Please design the piece that joins a castor to the narrow arm above it. Take the castor's swivel axis as datum. The castor has a 60 x 60 plate with four M5 holes on a 46 mm square. The arm is 30 wide, its middle 23 mm inboard of the axis, with a flat foot 64 long. Long screws come down through the arm into the two inboard holes; the two outboard holes lie clear of it. The arm's height will be set to suit your part. The castor pushes up with about 650 N, and its wheels trail 26 mm from the axis in any direction. Everything moves in a chassis opening of 82 across by 72 along, centred on the axis. Floors are mopped wet. 2,000 a year, two per robot.

The arm covers only two of the four holes, so a plate has to carry the outboard pair back to it. A flat laser-cut piece of S355 does this without a bend or a weld. It is tumbled, then zinc plated against mop water.

The plate is 76 x 64 with 4 mm corners. Its inboard edge ends flush with the arm's far side, 23 + 15 = 38 from the axis, and its length matches the arm's foot. In the opening that leaves 3 mm at each side and 4 at each end.

Thickness comes from the worst swivel position, with the wheels trailing outboard. The load then acts 8 + 26 = 34 mm beyond the arm's edge: 650 × 34 / (64 × 5² / 6) = 83 MPa at 5 mm, even if the castor's own plate gives no help. Four 5.5 mm holes clear the M5 screws.

The part in CadQuery (millimetres):

```python
"""Castor pad."""

import cadquery as cq

CLEAR = {2: 2.4, 3: 3.4, 4: 4.5, 5: 5.5, 6: 6.6, 8: 9}  # ISO 273, medium
CASTOR_HOLES = 46
CASTOR_PAD = (76, 64)
CASTOR_PAD_T = 5

pad = (
    cq.Workplane("XY")
    .box(*CASTOR_PAD, CASTOR_PAD_T, centered=(True, True, False))
    .edges("|Z")
    .fillet(4)
    .faces(">Z")
    .workplane(origin=(0, 0, CASTOR_PAD_T))
    .rarray(CASTOR_HOLES, CASTOR_HOLES, 2, 2)
    .hole(CLEAR[5])
)

result = pad
```
